Upper half of the case for a small Wi-Fi camera that hangs under a drone; 100,000 a year. The lens axis is y, pointing forward, and the case parts in the plane z = 0 through it.

Inside: a board 16.6 x 20 mm, 0.8 thick, top at z = -1.1, centred at y = -3.5, with 1.6 mm holes at (±5, -3). A sensor block reaches z = 4 and y = 11.5. The 6.4 mm lens passes the front. A 1.4 mm coax leaves at the rear at x = -6, and three 0.8 mm wires leave side by side on the right at y = -8.5. Both need gripping.

Above: the carrier has two bosses for 1.4 x 5 mm screws, ending at z = 1.4, at (-7, 18.3) and (7, -18.3), and two rests ending at z = 5.5. The lower half's screws, also 1.4 x 5, come up through the board from z = -3. The whole camera weighs about 5 g.

The roof's outside is set at z = 5.5 by the rests. With a 1.1 mm wall the inside is at 4.4, just over the sensor block. In plan the cup is 20 x 30 mm, enough for board and sensor, with drafted sides and a 2 mm rounded top edge.

Two ears 1.4 mm thick reach out to the carrier's bosses, at diagonal corners. Two are enough for 5 g, with the rests steadying the roof.

Inside, two 3 mm bosses hang from the roof to the board's top face. The lower half's screws bite about 3.1 mm into them, so the same pair of screws clamps the board and closes the case.

Because the case parts through the lens axis, lens, coax and wires are laid in from below and need no threading. The coax opening is 1.34 mm and the wires' slot a tenth lower than the wires, so both are pinched. ABS moulds this in a plain two-part mould.

CAD program (OpenSCAD, mm):

```openscad
// Camera lid.

$fn = 96;
eps = 0.01;

DRAFT = 1;
FINE_HOLE = 1.6;
FINE_PILOT = 1.1;
FINE_BOSS_D = 3;
CAMERA_SIZE = [20, 30, 11];
CAMERA_WALL = 1.1;
CAMERA_EARS = [[-7, 18.3], [7, -18.3]];
CAMERA_SCREWS = [[5, -3], [-5, -3]];
CAMERA_LENS_D = 6.4;
MODULE_Z = -1.9;
MODULE_T = 0.8;
EAR_T = 1.4;
CAMERA_LEAD_Y = -8.5;
CAMERA_WIRE = 0.8;
COAX_X = -6;
COAX_D = 1.4;

roof = CAMERA_SIZE[2] / 2 - CAMERA_WALL;

// A round boss or core pin, d across at its tip and wider by the draft toward its root,
// which runs on by eps.
module post(d, root, tip, draft = DRAFT) {
    height = abs(tip - root) + eps;
    translate([0, 0, tip])
        rotate([tip > root ? 180 : 0, 0, 0])
            cylinder(h = height, r1 = d / 2, r2 = d / 2 + height * tan(draft));
}

// Half of the camera's case about its seam, or with a wall the room in it.
module camera_cup(wall = 0) {
    taper = 1.5 * DRAFT;
    height = CAMERA_SIZE[2] / 2 - wall;
    corner = 3 - wall;
    round_r = 2 - wall;
    bottom = wall > 0 ? -eps : 0;
    steps = 24;

    // centre of the rounding between the drafted side and the flat top
    cx = corner - (height - round_r) * tan(taper) - round_r / cos(taper);
    cz = height - round_r;
    profile = concat(
        [[0, bottom], [corner - bottom * tan(taper), bottom]],
        [for (i = [0 : steps])
            let (a = taper + (90 - taper) * i / steps)
            [cx + round_r * cos(a), cz + round_r * sin(a)]],
        [[0, height]]
    );

    hull()
        for (x = [-1, 1], y = [-1, 1])
            translate([x * (CAMERA_SIZE[0] / 2 - wall - corner),
                       y * (CAMERA_SIZE[1] / 2 - wall - corner), 0])
                rotate_extrude()
                    polygon(profile);
}

// Lens, coax and lead pass between the case's halves, which grip the last two.
module camera_ports() {
    width = CAMERA_SIZE[0];
    length = CAMERA_SIZE[1];
    for (p = [[0, length / 2, CAMERA_LENS_D + 0.3],
              [COAX_X, -length / 2, COAX_D - 0.06]])
        translate([p[0], p[1], 0])
            rotate([90, 0, 0])
                cylinder(h = 4, d = p[2], center = true);
    translate([width / 2 - 2, CAMERA_LEAD_Y - 1.8 * CAMERA_WIRE, -0.45 * CAMERA_WIRE])
        cube([4, 3.6 * CAMERA_WIRE, 0.9 * CAMERA_WIRE]);
}

module ears() {
    linear_extrude(height = EAR_T)
        difference() {
            for (p = CAMERA_EARS)
                hull()
                    for (back = [0, 6])
                        translate([p[0], p[1] - sign(p[1]) * back])
                            circle(d = FINE_BOSS_D + 1);
            for (p = CAMERA_EARS)
                translate(p)
                    circle(d = FINE_HOLE);
        }
}

difference() {
    union() {
        difference() {
            union() {
                camera_cup();
                ears();
            }
            camera_cup(CAMERA_WALL);
            camera_ports();
        }
        for (p = CAMERA_SCREWS)
            translate(p)
                post(FINE_BOSS_D, roof, MODULE_Z + MODULE_T);
    }
    for (p = CAMERA_SCREWS)
        translate(p)
            post(FINE_PILOT - 0.05, MODULE_Z + MODULE_T, roof - 0.3, draft = 0.6);
}
```
